- The push handle of a utility cart, which also keeps hand tools, small parts and a drink within reach.
- Datum: x = 0 at the end of the cart's upper tray, z = 0 at its underside, y = 0 in the middle.
- The tray's rim fills z = 90 to 101. Below it, T-rails at y = ±51 and ±288 run from z = 97 to 27: heads 20 x 4 mm, flush with x = 0, on 4 mm necks. Screw bosses end at z = 0, x = -25, y = ±165 and ±237. Rail spacing may vary by 1 mm.
- A towel bar of 15.9 mm tube, 630 mm long, lies along y at x = 83, z = -14. Its ends are 13.6 mm across for 21.5 mm. It carries a roll of 150 x 280 mm on a 40 mm core and comes out by hand; tugs of 50 N toward the user must not free it.
- Two hands push or pull with 220 N.
- Damp, oil, knocks; 30,000 a year.

Bins, grip, rail channels and bar seats come out of one polypropylene injection moulding, hollow from below, with 4 mm main walls.

The channels slide up the rails. The inner two have 0.5 mm of play on each side and locate the piece; the outer two have 1.5 mm, and the screw lugs are slotted, so a 1 mm difference in spacing does no harm.

Two deep bins sit next to the cart. Their floors rise at 19 degrees to clear the towel roll. A 76 mm cup well lies between them, and three shallow bins follow. Two openings, 225 mm wide and at least 55 mm deep, let the fingers round the bowed grip.

The side cheeks drop to ears for the bar. In each, a cranked web has a ledge under the bar's axis and a springy tip with a 0.7 mm barb on the cart's side. The web toward the user is closed, so a tug presses the bar against solid plastic. A short side pin in the mould forms each notch.

The part in CadQuery (millimetres):

```python
"""Handle tray."""

from math import radians, sqrt, tan

import cadquery as cq

WALL = 4
DRAFT = 1
RIB_DRAFT = 0.5
PLAY = 0.3  # between mouldings
LENGTH = 940
WIDTH = 648
TRAY_H = 101
INSET = 10  # from the rim's edge to the wall
BEAD = 11
SKIRT = 4  # thickness of the rails' heads, and width of their necks
RIM_Z = TRAY_H - WALL  # underside of the rim flange
FLOOR_R = 2
POST = 68
REACH, BOW_R, NOSE_R, EDGE_R = 247, 2800, 38, 11
RAKE, CHEEK_DRAFT = 1.5, 5  # the deck rises toward the grip, and the cheeks spread toward the ears
CHEEK_TAPER = 0.6  # toward the grip, as draft for the side pins
GRIP_W, GRIP_Z = 51, 87
GRIP_L, GRIP_LIP_Z, GRIP_SET = 556, 96, 11  # between the noses the front ends in a lip, and its wall is set back
BACK, BACK_WALL = 0.5, 4.5  # gap at the top tray, and the wall behind it
WELL_Z = 110  # level at which the wells are sized
UNDER_RIM = TRAY_H - BEAD - PLAY
EAR_Z = -28
CHEEK = [(-13, 27, 3), (50, 27, 12), (69, EAR_Z, 15), (93, EAR_Z, 15), (134, 48, 25), (210, 69, 30), (230, GRIP_Z, 15)]  # x, z, radius
BIN_IN, BIN_OUT = 53, 297  # from the middle
BIN_R, DIVIDER = 3.5, 2.5
DEEP_X, DEEP_W, DEEP_Z = 3.5, 62.5, 38
DEEP_SLOPE = 19  # the floor rises toward the grip, and clears a towel roll of 150
SHALLOW_OUT = 292
SHALLOW_W, SHALLOW_Z = 55, 69
SHALLOW_BINS = [(-SHALLOW_OUT, -BIN_IN), (BIN_IN, 135), (135 + DIVIDER, 216)]
HAND_OUT, HAND_R, HAND_Z = 278, 6, 88
CUP_X, CUP_D, CUP_Z = 53, 76, 55  # its floor clears the roll too
NOTCH_END, NOTCH_W = 126, 22
POCKET_X, POCKET_D, POCKET_Z = 170, 58, 85
GRIP_WALL = 3.5
GRIP_RIBS, GRIP_RIB, GRIP_RIB_PITCH = 6, 2, 36  # they end level with the lip, short of the fingers
RAILS = (-288, -51, 51, 288)  # T-rails by the deep bins' end walls take the moment of a hand on the grip
RAIL_FLOAT = (1.5, 0.5, 0.5, 1.5)  # side play: the inner two locate the handle, the outer two allow for shrinkage
RAIL_W = 20
RAIL_L = 70
CHANNEL_W, CHANNEL_LIP = 31, 4
LUGS = (-237, -165, 165, 237)  # screwed under the top tray beside the roll, they take the hand's weight
LUG_L, LUG_H, LUG_SCREW, LUG_SLOT, BRACE = 35, 15, 25, 9, 40
BAR_END_D = 13.6
BAR_X, BAR_Z = 83, -14
WEB, WEB_IN = 3.2, 294  # thickness at the seat, and inner edge at the deck
SEAT_BACK, SEAT_PAST = 3, 1  # the notched web is cranked: its tip stands back from the bar's axis, its root reaches past it
BARB, BARB_L, BARB_RAMP = 0.7, 11, 1  # on the springy tip below the notch: overlap with the bar, length, run-out
SCREW_HOLE = 6.6
NOTCH_X, NOTCH_Z = BAR_X - SEAT_BACK, BAR_Z - sqrt(BAR_END_D**2 / 4 - SEAT_BACK**2)  # the barb's edge
SEAT_X, SEAT_Z = BAR_X + SEAT_PAST, BAR_Z - BAR_END_D / 2  # the ledge on which the bar lies
CRANK_Y = WEB_IN + BARB_L + BARB_RAMP


def level(z):
    return cq.Workplane("XY", origin=(0, 0, z))


def lean(height, angle):
    return height * tan(radians(angle))


def across(points):
    """A profile seen from the side, drawn out past both cheeks."""
    return cq.Workplane("XZ", origin=(0, WIDTH, 0)).polyline(points).close().extrude(2 * WIDTH)


def below(x, z, slope, depth):
    """All that lies deeper than this under a plane that rises toward the grip."""
    rise = lean(1, slope)
    plane = cq.Plane(origin=(x, 0, z), xDir=(1, 0, rise), normal=(-rise, 0, 1))
    return cq.Workplane(plane).workplane(offset=-depth).rect(2 * LENGTH, 2 * LENGTH).extrude(-LENGTH)


def drafted(outline, way, draft):
    """An outline drawn out along a way, with sharp edges at all its corners."""
    way = cq.Vector(*way)
    end = outline.offset2D(-lean(way.Length, draft), "intersection")[0].moved(cq.Location(way))
    return cq.Workplane(obj=cq.Solid.makeLoft([outline, end], True))


def bow(inset):
    """Outline of all that lies behind the bowed front of the handle tray."""
    x = REACH - BOW_R + sqrt((BOW_R - inset) ** 2 - WIDTH**2)
    return (
        cq.Workplane("XY")
        .moveTo(-LENGTH, -WIDTH)
        .lineTo(x, -WIDTH)
        .threePointArc((REACH - inset, 0), (x, WIDTH))
        .lineTo(-LENGTH, WIDTH)
        .close()
        .val()
    )


def bowed_ring(points):
    """A ring that follows the bowed front, from the inset and height of its profile's corners."""
    return (
        cq.Workplane("XZ", origin=(REACH - BOW_R, 0, 0))
        .polyline([(inset - BOW_R, z) for inset, z in points])
        .close()
        .revolve(360, (0, 0, 0), (0, 1, 0))
    )


def handle_body(inset=0):
    """The handle tray as a solid, drawn on past its back: a raked deck with round edges, two cheeks and a bowed front."""
    side = [(x, WIDTH / 2 - inset - lean(x - BAR_X, CHEEK_TAPER)) for x in (LENGTH, -POST)]
    outline = [(x, y, 0) for x, y in side] + [(x, -y, 0) for x, y in side[::-1]]
    plan = (
        cq.Sketch()
        .face(cq.Wire.makePolygon([cq.Vector(*p) for p in outline], close=True))
        .face(bow(inset - lean(GRIP_Z - EAR_Z + WALL, CHEEK_DRAFT)), mode="i")
        .vertices(">X")
        .fillet(NOSE_R - inset)
    )
    return (
        level(EAR_Z - WALL)
        .placeSketch(plan)
        .extrude(2 * TRAY_H, taper=CHEEK_DRAFT)
        .intersect(below(0, TRAY_H, RAKE, inset))
        .faces(">Z")
        .edges("not <X")
        .fillet(EDGE_R - inset)
    )


def handle_side():
    """The handle tray from the side: cheek and ear, and the step under the top tray's rim."""
    back = BACK + lean(WELL_Z - UNDER_RIM, DRAFT)
    tab = CHEEK[0][0] - lean(UNDER_RIM - CHEEK[0][1], DRAFT)
    side = across([*[p[:2] for p in CHEEK], (2 * REACH, GRIP_Z), (2 * REACH, 2 * TRAY_H),
                   (back + lean(2 * TRAY_H - UNDER_RIM, DRAFT), 2 * TRAY_H), (back, UNDER_RIM), (tab, UNDER_RIM)])
    for x, z, radius in CHEEK:
        side = side.edges(cq.selectors.NearestToPointSelector((x, 0, z))).fillet(radius)
    return side


def well(plan, floor, slope, grow):
    room = (
        level(WELL_Z)
        .placeSketch(plan)
        .extrude(floor - grow - WELL_Z - 1, taper=DRAFT)
        .cut(below(DEEP_X, floor, slope, grow))
    )
    if not grow:
        room = room.faces("<Z").edges().fillet(FLOOR_R)
    return room


def wells(grow=0):
    """Bins, cup well with its notch, round pocket and hand openings, grown by a wall."""
    shallow_x = DEEP_X + DEEP_W + DIVIDER
    hand_x = shallow_x + SHALLOW_W + DIVIDER
    bins = [(DEEP_X, DEEP_W, *span, DEEP_Z) for span in ((-BIN_OUT, -BIN_IN), (BIN_IN, BIN_OUT))]
    bins += [(shallow_x, SHALLOW_W, *span, SHALLOW_Z) for span in SHALLOW_BINS]
    bins += [(CUP_X, NOTCH_END - CUP_X, -NOTCH_W / 2, NOTCH_W / 2, SHALLOW_Z)]
    rooms = cq.Workplane("XY")
    for x, width, y0, y1, floor in bins:
        plan = (
            cq.Sketch()
            .push([(x + width / 2, (y0 + y1) / 2)])
            .rect(width + 2 * grow, y1 - y0 + 2 * grow)
            .reset()
            .vertices()
            .fillet(BIN_R + grow)
        )
        rooms = rooms.union(well(plan, floor, DEEP_SLOPE if x == DEEP_X else 0, grow))
    for x, d, floor in ((CUP_X, CUP_D, CUP_Z), (POCKET_X, POCKET_D, POCKET_Z)):
        plan = cq.Sketch().push([(x, 0)]).circle(d / 2 + grow)
        rooms = rooms.union(well(plan, floor, 0, grow))
    hands = (
        cq.Sketch()
        .push([(hand_x - grow + REACH / 2, way * (BIN_IN + HAND_OUT) / 2) for way in (1, -1)])
        .rect(REACH, HAND_OUT - BIN_IN + 2 * grow)
        .reset()
        .face(bow(GRIP_W - grow), mode="i")
        .vertices()
        .fillet(HAND_R + grow)
    )
    return rooms.union(level(WELL_Z).placeSketch(hands).extrude(HAND_Z - WELL_Z, taper=DRAFT))


def blocks(places, front, back, bottom, width=CHANNEL_W, top=UNDER_RIM):
    """Blocks on the back of the handle tray, from under the top tray's rim downward."""
    return (
        level(top)
        .pushPoints([(front, y) for y in places])
        .rect(back - front, width, centered=(False, True))
        .extrude(bottom - top, taper=RIB_DRAFT)
    )


def rail_room():
    """Room for the four T-rails of the top tray, from x = 0 at its end."""
    rails = cq.Workplane("XY")
    for y, side in zip(RAILS, RAIL_FLOAT):
        rails = rails.union(blocks([y], -SKIRT - PLAY, PLAY, 0, RAIL_W + 2 * side, RIM_Z))
        rails = rails.union(blocks([y], PLAY - INSET - SKIRT, PLAY, 0, SKIRT + 2 * side, RIM_Z))
    return rails


def handle_mounts():
    """Four channels for the rails, and four ribbed lugs, each with a brace under a deep bin"""
    lip, wall = -SKIRT - PLAY - CHANNEL_LIP, BACK + WALL
    heel = lip - lean(UNDER_RIM, RIB_DRAFT)
    spread = lean(LUG_H, RIB_DRAFT)
    lug_room = (
        level(-WALL - LUG_H)
        .pushPoints([(-POST - spread, y) for y in LUGS])
        .rect(POST - PLAY + 2 * spread, CHANNEL_W - 2 * (WALL + lean(UNDER_RIM, RIB_DRAFT)) + 2 * spread, centered=(False, True))
        .extrude(LUG_H, taper=RIB_DRAFT)
    )
    screw_slots = (
        level(-WALL)
        .pushPoints([(-LUG_SCREW, y) for y in LUGS])
        .slot2D(LUG_SLOT, SCREW_HOLE, 90)
        .extrude(WALL, taper=-DRAFT)
    )
    return (
        blocks(RAILS, -LUG_L, wall, RIM_Z - RAIL_L)
        .union(blocks(LUGS, -LUG_L, wall, -LUG_H))
        .union(blocks(LUGS, 0, REACH, -LUG_H, WALL))
        .intersect(across([(lip, UNDER_RIM), (heel, 0), (-LUG_L, 0), (-LUG_L, -WALL), (heel, -LUG_H), (wall, -LUG_H), (wall + BRACE, UNDER_RIM)]))
        .cut(rail_room())
        .cut(blocks(LUGS, -POST, BACK, 0, CHANNEL_W - 2 * WALL))
        .cut(lug_room)
        .cut(screw_slots)
    )


def under_grip():
    """What is taken off the front between the noses, below the lip."""
    spread = lean(TRAY_H, DRAFT)
    inset, bottom = GRIP_SET - WALL / 2, GRIP_LIP_Z - TRAY_H
    front = bowed_ring([(inset, GRIP_LIP_Z), (inset + spread, bottom), (-POST, bottom), (-POST, GRIP_LIP_Z)])
    return (
        level(bottom)
        .rect(2 * REACH, GRIP_L + 2 * spread, centered=(False, True))
        .extrude(TRAY_H, taper=DRAFT)
        .intersect(front)
    )


def bar_notch():
    """The opening of a notch: the bar's end has play over the ledge at its root, and snaps past the barb at its tip."""
    draft = lean(SEAT_X + PLAY - NOTCH_X, DRAFT)
    low, high, top = NOTCH_Z + draft, NOTCH_Z + BAR_END_D - BARB - draft, SEAT_Z + BAR_END_D + PLAY
    return (
        cq.Workplane("YZ", origin=(SEAT_X + PLAY, 0, 0))
        .polyline([(WEB_IN - WALL, low), (WEB_IN + BARB_L, low), (CRANK_Y, SEAT_Z), (WIDTH, SEAT_Z),
                   (WIDTH, top), (CRANK_Y, top), (WEB_IN + BARB_L, high), (WEB_IN - WALL, high)])
        .close()
    )


def ear_webs():
    """Two webs stiffen each ear: the cranked one carries the bar's end, the flat one stops it; a rib ties them to the bins"""
    tip, crank, mitre = WEB_IN + lean(WELL_Z - BAR_Z, RIB_DRAFT), SEAT_BACK + SEAT_PAST, lean(WEB, 45 / 2)
    cranked = (
        level(BAR_Z)
        .polyline([(NOTCH_X, tip), (NOTCH_X, CRANK_Y), (SEAT_X, CRANK_Y + crank), (SEAT_X, tip + POST), (SEAT_X - WEB, tip + POST),
                   (SEAT_X - WEB, CRANK_Y + crank + mitre), (NOTCH_X - WEB, CRANK_Y + mitre), (NOTCH_X - WEB, tip)])
        .close()
    )
    flat = level(BAR_Z).moveTo(BAR_X + BAR_END_D / 2 + PLAY, tip).rect(WEB, POST, centered=False)
    webs = cq.Workplane("XY")
    for web in (cranked, flat):
        webs = webs.union(drafted(web.val(), (0, 0, EAR_Z), RIB_DRAFT))
        webs = webs.union(drafted(web.val(), (0, 0, WELL_Z - BAR_Z), -RIB_DRAFT))
    webs = webs.cut(drafted(bar_notch().val(), (-3 * WEB, 0, 0), -DRAFT))
    rib = (
        level(WELL_Z)
        .moveTo(DEEP_W, SHALLOW_OUT)
        .rect(SHALLOW_W, WALL, centered=False)
        .extrude(SHALLOW_Z - WELL_Z, taper=DRAFT)
    )
    webs = webs.union(rib)
    return webs.union(webs.mirror("XZ"))


# back wall
low = CHEEK[0][1]
back_wall = across([(BACK, WELL_Z), (BACK + lean(WELL_Z - low, DRAFT), low),
                    (BACK + BACK_WALL - lean(WELL_Z - low, RIB_DRAFT), low), (BACK + BACK_WALL, WELL_Z)])
behind = across([(BACK, WELL_Z), (-POST, WELL_Z), (-POST, 0), (BACK + lean(WELL_Z, DRAFT), 0)])

# two spines carry the middle of the grip
spine_plan = (
    cq.Sketch()
    .push([((DEEP_W + REACH) / 2, way * (BIN_IN - WALL / 2)) for way in (1, -1)])
    .rect(REACH, WALL)
    .reset()
    .face(bow(GRIP_SET + GRIP_WALL / 2), mode="i")
)
spines = level(WELL_Z).placeSketch(spine_plan).extrude(SHALLOW_Z - WALL - WELL_Z, taper=DRAFT)

# ribs under the grip
rib_places = [
    (POCKET_X, way * (BIN_IN + HAND_OUT) / 2 + (i - (GRIP_RIBS - 1) / 2) * GRIP_RIB_PITCH)
    for way in (1, -1)
    for i in range(GRIP_RIBS)
]
grip_ribs = (
    level(WELL_Z)
    .pushPoints(rib_places)
    .rect(REACH, GRIP_RIB, centered=(False, True))
    .extrude(GRIP_LIP_Z - WELL_Z, taper=RIB_DRAFT)
)

# the grip's front wall
narrowing = lean(WELL_Z - HAND_Z, DRAFT)
front_wall = bowed_ring([(GRIP_SET, WELL_Z), (GRIP_SET + narrowing, HAND_Z),
                         (GRIP_SET + GRIP_WALL - narrowing, HAND_Z), (GRIP_SET + GRIP_WALL, WELL_Z)])

hollow = (
    handle_body(WALL)
    .cut(back_wall)
    .cut(wells(WALL).cut(behind))
    .cut(spines)
    .cut(grip_ribs)
    .cut(front_wall)
    .cut(ear_webs())
)

handle = (
    handle_body()
    .cut(hollow)
    .cut(under_grip())
    .intersect(handle_side())
    .union(handle_mounts())
    .cut(wells())
)
deck = max(
    [face for face in handle.faces().vals() if TRAY_H <= face.Center().z <= WELL_Z],
    key=lambda face: face.Area(),
)
hands = [wire for wire in deck.innerWires() if wire.BoundingBox().xmin > CUP_X + DEEP_W]
handle = handle.newObject([edge for wire in hands for edge in wire.Edges()]).fillet(FLOOR_R)

result = handle
```
